- Wear face of the fixed contact in a breaker pole. It carries 16 A and takes the arc when the breaker opens, at up to 10 kA.
- It sits on a copper strip 6 mm wide. Measured from the contact's centre, the strip is flat for 2.3 mm upward and 2.8 mm downward, and then bends away.
- The touching face must stand 1 mm in front of the strip.
- A silver-plated copper arm meets it with an edge 2 mm wide, at up to 3.7 N. The arm can shift sideways by 0.1 mm each way, and its end lies 2.5 mm below the centre.
- As the face wears, the arm can follow it for about 1.2 mm.
- Still indoor air.
- 60,000 a year.

Bare copper would oxidise and could weld to the arm under a fault arc. Silver with tin oxide conducts well, resists welding and erodes slowly. It starts as a powder mixture, so the tip is pressed to shape and sintered, which wastes no silver.

Braze does not wet the tin oxide, so a tip of one material throughout couldn't be joined soundly to the strip. Its back is therefore a layer of fine silver 0.2 mm thick, pressed and sintered together with the rest. Of the tip's 1 mm, that leaves 0.8 mm to wear.

It is a plain pad, 4 × 4 × 1 mm. The 4 mm height stays on the flat of the strip, which is 5.1 mm long, so the whole back can be joined to copper. The 4 mm width covers the arm's 2 mm edge with 1 mm to spare on each side, far more than its sideways play, and leaves 1 mm of strip at both edges.

The thickness sets the face at its 1 mm distance. It also suits the arm, which can follow 1.2 mm of wear: contact pressure lasts until the silver is used up. The corners are rounded by 0.5 mm.

CAD program (OpenSCAD, mm):

```openscad
// Contact tip, drawn in the breaker's frame: X points from the strip to the arm, Y up.
// The contact's centre lies at Y = 22, Z = 0; the back lies on the strip at X = 5.
// The 0.2 next to the strip is fine silver, for the braze; the rest is silver with tin oxide.
// CARRIER_AXIS is the pivot of the arm, and ARM_W the arm's width along X.

$fn = 96;

CARRIER_AXIS = [8, 42.5];
ARM_W = 4;
CONTACT_H = 22;
TIP = [1, 4];
TIP_R = 0.5;

CONTACT_FACE = CARRIER_AXIS[0] - ARM_W / 2;

// A square about the origin with rounded corners.
module rounded_square(width, radius) {
    offset(r = radius)
        square(width - 2 * radius, center = true);
}

// Sketched in Y and Z, extruded along X.
translate([CONTACT_FACE - TIP[0], CONTACT_H, 0])
    rotate([90, 0, 90])
        linear_extrude(height = TIP[0])
            rounded_square(TIP[1], TIP_R);
```
